The cut end of a branch cable projects from an outdoor connector and must be sealed. The fitter chooses the side, and must not be able to drop the part.

- Cable: any size from 4.75 to 11.2 mm across.
- The connector has a channel at each end, round the branch: 3.2 to 3.6 mm wide, with ribs standing 0.8 mm from one wall. It has room for 23 mm across, and its outer wall has a window 15 mm wide.
- The channels' middles lie 18.9 mm either side of the bolt, along the cable.
- Anchor: a stud 4 mm across and 4.2 mm long under a 6 mm head, set 4 mm off the bolt toward one channel and 9 mm outside the branch's axis.
- The seal must withstand 6 kV for one minute under water.
- 300,000 a year.

No single bore grips both 4.75 and 11.2 mm, so the bore steps down in parallel lands: 10.6, 9.2, 8, 6.6, 5.4 and 4 mm. Each has a lead-in, and the cable stops in the land that is tight on it. EPDM stretches enough for that and stands the weather.

The flange, 22 mm across and 2.9 mm thick, slides into either channel, where the ribs squeeze it. Behind it the cap is 14.6 mm across and passes the window.

Cap, strap and eye are one moulding, so nothing can be lost. The farther channel is about 23 mm along the cable from the stud. The strap is over 50 mm long, 2 mm square, and moulded folded to keep the tool small.

The eye tapers from 5.8 to 4.5 mm. It buttons over the 6 mm head from its wide side and is held behind it. The strap's root is blended into the flange with 1.4 mm radii.

CAD program (CadQuery, mm):

```python
"""End cap. Eye, strap and cap, with the eye at the origin."""

import math

import cadquery as cq

EDGE_R, SOFT_R = 0.5, 0.4
FLANGE_D, FLANGE_T = 22, 2.9
CAP_OUTSIDE = [(7.3, FLANGE_T), (4.2, 24), (3, 24), (2.6, 32.3)]
PIP_D, PIP_H, MOUTH_R = 1.2, 1, 1
CAP_LANDS = [(5.9, FLANGE_T), (5.3, 10), (4.6, 14.5), (4, 18), (3.3, 21), (2.7, 22.8), (2, 30.5)]  # one for each size of branch
STRAP_T, EYE_D, EYE_BORE, EYE_MOUTH = 2, 9, 4.5, 5.8  # the eye's tapered hole buttons onto the stud
STRAP_PATH = [(0, 3.5), (0, 5.5), (1.5, 8), (1.5, 25.5), (4.6, 25.5), (4.3, 1)]
STRAP_BENDS, STRAP_R = (3, 5, 1.4, 1.4, 12, 3), 1.4
CAP_AT, CAP_TURN = (2.5, -19.2, 4), -16
CAP_PLANE = cq.Plane(cq.Location(cq.Vector(*CAP_AT), cq.Vector(0, 0, 1), CAP_TURN - 90))


def cap_bore():
    """Parallel lands that grip the cut end of the branch, each with a lead-in."""
    wall = [(CAP_LANDS[0][0], 0), CAP_LANDS[0]]
    for (wide, start), (radius, end) in zip(CAP_LANDS, CAP_LANDS[1:]):
        wall += [(radius, start + wide - radius), (radius, end)]
    return (
        cq.Workplane(CAP_PLANE)
        .polyline([(0, 0), *wall, (0, CAP_LANDS[-1][1])])
        .close()
        .revolve(360, (0, 0, 0), (0, 1, 0))
    )


def strap_line(points, bends):
    """Polyline through the points, with its own radius at each bend."""
    points = [cq.Vector(*p) for p in points]
    line = cq.Workplane("XY").moveTo(points[0].x, points[0].y)
    for before, corner, after, radius in zip(points, points[1:], points[2:], bends):
        back, ahead = (before - corner).normalized(), (after - corner).normalized()
        reach = radius / math.tan(back.getAngle(ahead) / 2)
        start, end = corner + back * reach, corner + ahead * reach
        line = line.lineTo(start.x, start.y).tangentArcPoint((end.x, end.y), relative=False)
    return line.lineTo(points[-1].x, points[-1].y)


rim, tip = FLANGE_D / 2, CAP_OUTSIDE[-1][1]
ends = [
    CAP_PLANE.toWorldCoords((-r, FLANGE_T / 2, -CAP_AT[2])).toTuple()[:2]
    for r in (rim + STRAP_T, rim - STRAP_T)
]

wall = (
    cq.Sketch()
    .polygon([
        (0, 0), (rim, 0), (rim, FLANGE_T), *CAP_OUTSIDE,
        (PIP_D / 2, tip), (PIP_D / 2, tip + PIP_H), (0, tip + PIP_H), (0, 0),
    ])
    .vertices(cq.selectors.NearestToPointSelector((*CAP_OUTSIDE[-1], 0)))
    .fillet(3 * EDGE_R)
    .reset()
    .vertices(cq.selectors.BoxSelector((CAP_OUTSIDE[2][0] + EDGE_R, -1, -1), (rim + 1, tip, 1)))
    .fillet(SOFT_R)
    .reset()
)
mouth = cq.Vertex.makeVertex(*CAP_AT)
cap = (
    cq.Workplane(CAP_PLANE)
    .placeSketch(wall)
    .revolve(360, (0, 0, 0), (0, 1, 0))
    .cut(cap_bore())
    .edges("%CIRCLE")
    .sort(lambda e: e.distance(mouth))[0]
    .fillet(MOUTH_R)
)

path = strap_line([*STRAP_PATH, *ends], STRAP_BENDS)
strap = (
    cq.Workplane("XZ")
    .workplane(offset=-STRAP_PATH[0][1])
    .rect(STRAP_T, STRAP_T)
    .sweep(path)
)

# blends at the strap's root
root = (
    cq.Sketch()
    .circle(rim - SOFT_R / 2)
    .push([(CAP_AT[2], (rim + STRAP_R) / 2)])
    .rect(STRAP_T, rim + STRAP_R)
    .reset()
    .clean()
    .vertices(cq.selectors.BoxSelector((-rim, 1, -1), (rim, rim, 1)))
    .fillet(STRAP_R)
    .reset()
    .circle(CAP_OUTSIDE[0][0], mode="s")
)
blends = (
    cq.Workplane(cq.Plane(CAP_AT, (0, 0, -1), CAP_PLANE.yDir))
    .workplane(offset=FLANGE_T / 2)
    .placeSketch(root)
    .extrude(STRAP_T / 2, both=True)
)

eye = cq.Workplane("YZ").circle(EYE_D / 2).extrude(STRAP_T / 2, both=True)
eye_hole = cq.Solid.makeCone(
    EYE_MOUTH / 2, EYE_BORE / 2, STRAP_T, cq.Vector(-STRAP_T / 2, 0, 0), cq.Vector(1, 0, 0)
)

result = cap.union(strap).union(blends).union(eye).cut(cq.Workplane(obj=eye_hole))
```
